A rat trap's door needs an arm by which a thumb opens it and which also hangs it on its hinge.

Measured from the hinge axis, with the door shut:

- The hinge pin is 2.5 mm thick. It is bare in two 4 mm gaps, 26.5 mm each side of the middle.
- The door is 0.5 mm sheet with its back 2.2 mm ahead of the axis. It has 4.2 mm holes 3.4 mm below the axis, 53.3 mm apart, and 70 mm below, 59.1 mm apart.
- A spring resists opening with up to 600 N·mm. The thumb should need no more than 20 N.
- The hand stays at least 60 mm from the axis.
- The arm ends its travel on the roof, 1.95 mm below the axis, after about 87°.
- A 2 mm rod, linked to the roof's midline 21 mm behind the axis, passes through the arm and holds it down when set.

3,000 a year, used in the rain.

One wire can be handle, hinge and door carrier. Each leg lies on the door's face, passes through the upper hole, wraps the pin at a radius of 2.75 mm with 0.2 mm of play, and rises into a tall bow. The legs splay by 2.5° to meet the wider lower holes, where their ends are turned in and clinched flat behind the door.

The bow's top is 80 mm above the axis, so the thumb gives 600 / 80 = 7.5 N. It tapers to a rounded tip of 11 mm radius, and the rod passes through it.

Each leg carries 300 N·mm at the hinge. In 2.6 mm wire that is 300 / 1.73 = 174 MPa; 2 mm wire would see 382 MPa, beyond the 355 MPa yield of the S355 chosen. A thumb that forces a jammed door can still bend it, at about 15 N.

A wire bender leaves the legs straight for threading; they are clinched afterwards. The wire is zinc plated.

CAD program (CadQuery, mm):

```python
"""Lever, door shut. The origin is under the trap's floor, 91.95 mm below the hinge axis; z is up and the door lies toward -y."""

from math import acos, asin, copysign, cos, degrees, radians, sin, tan
import cadquery as cq

T = 0.5                     # galvanised sheet, plain or pierced
ROOF_Z = 90
DOOR_BACK = -2.2
PIN_D = 2.5
PLAY = 0.2                          # a side, round the pin
LEVER_D = 2.6
WIRE_R = 2.6                        # centre-line radius of a tight bend
CHAMFER = 0.3                       # both ends of the wire
LEG_X, LEG_L, LEG_SPLAY = 26.5, 62.3, 2.5
BOW_R, BOW_TAPER, BOW_LEAN = 11, 13.5, 4
CLINCH_L = 2.5                      # lies flat behind the door


def sind(angle):
    return sin(radians(angle))


def cosd(angle):
    return cos(radians(angle))


def tand(angle):
    return tan(radians(angle))


def joggle(step, radius):
    """Two bends that take a wire so far to the left."""
    angle = copysign(degrees(acos(1 - abs(step) / (2 * radius))), step)
    return [(angle, radius), (-angle, radius)]


HINGE = cq.Vector(0, 0, ROOF_Z + T + PLAY + PIN_D / 2)
KNUCKLE_R = (PIN_D + LEVER_D) / 2 + PLAY
LEG_Y = DOOR_BACK - T - LEVER_D / 2
LEG = cq.Plane(origin=(LEG_X, 0, HINGE.z), xDir=(0, 1, 0), normal=(cosd(LEG_SPLAY), 0, sind(LEG_SPLAY)))
LEG_TOP = -KNUCKLE_R - WIRE_R
JOGGLE = joggle(LEVER_D + T, WIRE_R)    # takes a leg from the door's back to its face
LEG_END = (LEG_Y + LEVER_D + T, LEG_TOP - LEG_L - 2 * WIRE_R * sind(JOGGLE[0][0]) - CLINCH_L)


def run(plane, start, heading, *steps):
    """A line of straights (a length) and bends (degrees to the left, radius)."""
    at, edges = cq.Vector(*start), []
    for step in steps:
        way = cq.Vector(cosd(heading), sind(heading))
        if isinstance(step, tuple):
            angle, radius = step
            side = copysign(radius, angle)
            centre = at + cq.Vector(-sind(heading), cosd(heading)) * side
            heading += angle
            end = centre + cq.Vector(sind(heading), -cosd(heading)) * side
            edges.append(cq.Edge.makeTangentArc(at, way, end))
        else:
            end = at + way * step
            edges.append(cq.Edge.makeLine(at, end))
        at = end
    return [edge.moved(cq.Location(plane)) for edge in edges]


def lever_path():
    """Leg, knuckle round the hinge pin, and bow."""
    short = degrees(asin((DOOR_BACK + LEVER_D / 2 + WIRE_R) / (KNUCKLE_R + WIRE_R)))
    side = run(LEG, LEG_END, 90, CLINCH_L, *JOGGLE, LEG_L,
               (-90, WIRE_R), -LEG_Y - WIRE_R,
               (180 - short, KNUCKLE_R), (short - 90 - BOW_LEAN, WIRE_R))
    root, way = side[-1].endPoint(), side[-1].tangentAt(1)
    kink = root + way * LEVER_D

    # the bow lies in a plane of its own, which leans with the end of the knuckle
    up = cq.Vector(0, way.y, way.z).normalized()
    bow_plane = cq.Plane(origin=(0, root.y, root.z), xDir=(1, 0, 0), normal=cq.Vector(1, 0, 0).cross(up))
    lean = degrees(asin(-way.x))
    bend = BOW_TAPER - lean
    stub = LEVER_D - WIRE_R * tand(bend / 2)
    flank = kink.x / sind(BOW_TAPER) - WIRE_R * tand(bend / 2) - BOW_R * tand(90 - BOW_TAPER)
    bow = run(bow_plane, (root.x, 0), 90 + lean,
              stub, (bend, WIRE_R), flank, (180 - 2 * BOW_TAPER, BOW_R), flank, (bend, WIRE_R), stub)
    return [*side, *bow, *(edge.mirror("YZ") for edge in reversed(side))]


path = lever_path()
d = LEVER_D

result = (
    cq.Workplane(cq.Plane(origin=path[0].startPoint(), normal=path[0].tangentAt(0)))
    .circle(d / 2)
    .sweep(cq.Wire.assembleEdges(path), transition="transformed")
    .faces("%PLANE").edges("%CIRCLE")
    .chamfer(CHAMFER)
)
```
